- Keeps dust and grease off the board and cell that remember a robot's joint positions.
- It stands on the turret's cast floor. Datum: the turning axis, with the floor's top as Z = 0 and X to the rear.
- Floor threads: M6 at X 164, Y ±68 and at X 198, Y ±82.
- Room: X from 135, inside a round wall of radius 270, and up to Z 120.
- Board: 48 × 190, centred on X 194, Y 0. Screws at X 175 and 213, Y −90, −12 and 90, on 10 mm standoffs.
- Seven cables enter from the front through one rubber grommet, 92 × 20, centred on Y −10, Z 66, for a 10 mm wall.
- A 3 mm lid with a 1 mm gasket comes off upward when the cell is changed.
- It turns with the robot and carries no outside load.
- Quantity: 400 a year.

One grommet is to be the only way in, so I want a tub without seams. Sand-cast aluminium A356 gives that, and only foot and rim need milling.

The tub is 84 × 214 and 88 high. Its rear corners lie 254 from the turning axis, inside the 270 wall. The height follows from the grommet: its window ends at Z 76, which leaves 12 mm of wall up to the rim.

All walls are 10 thick. That suits the grommet, and it lets six M4 lid threads go straight into the rim, so no bosses take room from the narrow board. The floor is also 10, enough for the six M3 standoff threads to stay blind.

The four M6 holding screws go down through the floor before the board covers two of them. Their 6.6 holes would be four more ways in, so the foot is bedded in liquid sealant. The inside floor edge has a 2.5 radius.

The part in OpenSCAD (millimetres):

```openscad
// Battery box. The top of the turret's floor, Z = 0 in the brief, lies at Z = 304 here; X and Y are the brief's.

$fn = 96;
eps = 0.01;

SIDES = [-1, 1];  // near and far
PITCH = [[3, 0.5], [4, 0.7]];
CLEAR = [[6, 6.6]];

FLOOR_Z = [294, 304];
BATTERY_SCREWS = [for (p = [[164, 68], [198, 82]], s = SIDES) [p[0], s * p[1]]];  // over two ribs of the floor
BATTERY_BOARD = [48, 190];
BOARD_EDGE = 5;
LEADS = ["flange", "roll", "bend", "shoulder", "link", "elbow", "swing"];  // sockets of the battery board
LEAD_Y = [for (k = [0 : len(LEADS) - 1]) 12 * k - 46];
LEAD_Z = 370;

// a closed box on the turret's floor
BATTERY_X = [146, 230];
BATTERY_HALF = 107;
BATTERY_Z = [FLOOR_Z[1], 392];
BATTERY_WALL = 10;
BATTERY_BOARD_X = 194;
BATTERY_FLOOR = BATTERY_Z[0] + BATTERY_WALL;
BATTERY_WINDOW = [min(LEAD_Y) - 10, LEAD_Z - 10, max(LEAD_Y) + 10, LEAD_Z + 10, 6];  // for the grommet, the only opening in the walls
CORNER = 3;
ROOM_FILLET = 2.5;

// A tapped blind hole down from z = 0, with its core drilled three pitches deeper.
module tapped(d, depth) {
    pitch = lookup(d, PITCH);
    translate([0, 0, -depth])
        cylinder(d = d, h = depth + eps);
    translate([0, 0, -depth - 3 * pitch])
        cylinder(d = d - pitch, h = 3 * pitch + eps);
}

// A clearance hole down from z = 0 through the given depth.
module passing(d, depth) {
    translate([0, 0, -depth - eps])
        cylinder(d = lookup(d, CLEAR), h = depth + 2 * eps);
}

module oblong(x0, y0, x1, y1, r) {
    translate([x0, y0])
        offset(r = r) offset(delta = -r)
            square([x1 - x0, y1 - y0]);
}

// An upright post with a rounded foot, for a corner of the room.
module room_corner(h) {
    flat = CORNER - ROOM_FILLET;
    rotate_extrude()
        polygon([
            [0, 0],
            for (a = [-90 : 3.75 : 0])
                [flat + ROOM_FILLET * cos(a), ROOM_FILLET + ROOM_FILLET * sin(a)],
            [CORNER, h],
            [0, h]
        ]);
}

module battery_room() {
    inset = BATTERY_WALL + CORNER;
    hull()
        for (x = [BATTERY_X[0] + inset, BATTERY_X[1] - inset], s = SIDES)
            translate([x, s * (BATTERY_HALF - inset), BATTERY_FLOOR])
                room_corner(BATTERY_Z[1] - BATTERY_FLOOR + eps);
}

module battery_body() {
    difference() {
        translate([0, 0, BATTERY_Z[0]])
            linear_extrude(BATTERY_Z[1] - BATTERY_Z[0])
                oblong(BATTERY_X[0], -BATTERY_HALF, BATTERY_X[1], BATTERY_HALF, CORNER);
        battery_room();
        translate([BATTERY_X[0] - eps, 0, 0])
            rotate([90, 0, 90])
                linear_extrude(BATTERY_WALL + 2 * eps)
                    oblong(BATTERY_WINDOW[0], BATTERY_WINDOW[1], BATTERY_WINDOW[2], BATTERY_WINDOW[3], BATTERY_WINDOW[4]);
    }
}

module battery_holes() {
    // floor
    for (p = BATTERY_SCREWS)
        translate([p[0], p[1], BATTERY_FLOOR])
            passing(6, BATTERY_WALL);

    // board
    u = BATTERY_BOARD[0] / 2 - BOARD_EDGE;
    v = BATTERY_BOARD[1] / 2 - BOARD_EDGE;
    for (s = SIDES, y = [-v, -12, v])  // the long board has a pair beside its sockets
        translate([BATTERY_BOARD_X + s * u, y, BATTERY_FLOOR])
            tapped(3, 6);

    // lid
    for (x = [BATTERY_X[0] + BATTERY_WALL / 2, BATTERY_X[1] - BATTERY_WALL / 2], k = [-1, 0, 1])
        translate([x, k * (BATTERY_HALF - BATTERY_WALL), BATTERY_Z[1]])
            tapped(4, 7.5);
}

module battery_box() {
    difference() {
        battery_body();
        battery_holes();
    }
}

battery_box();
```
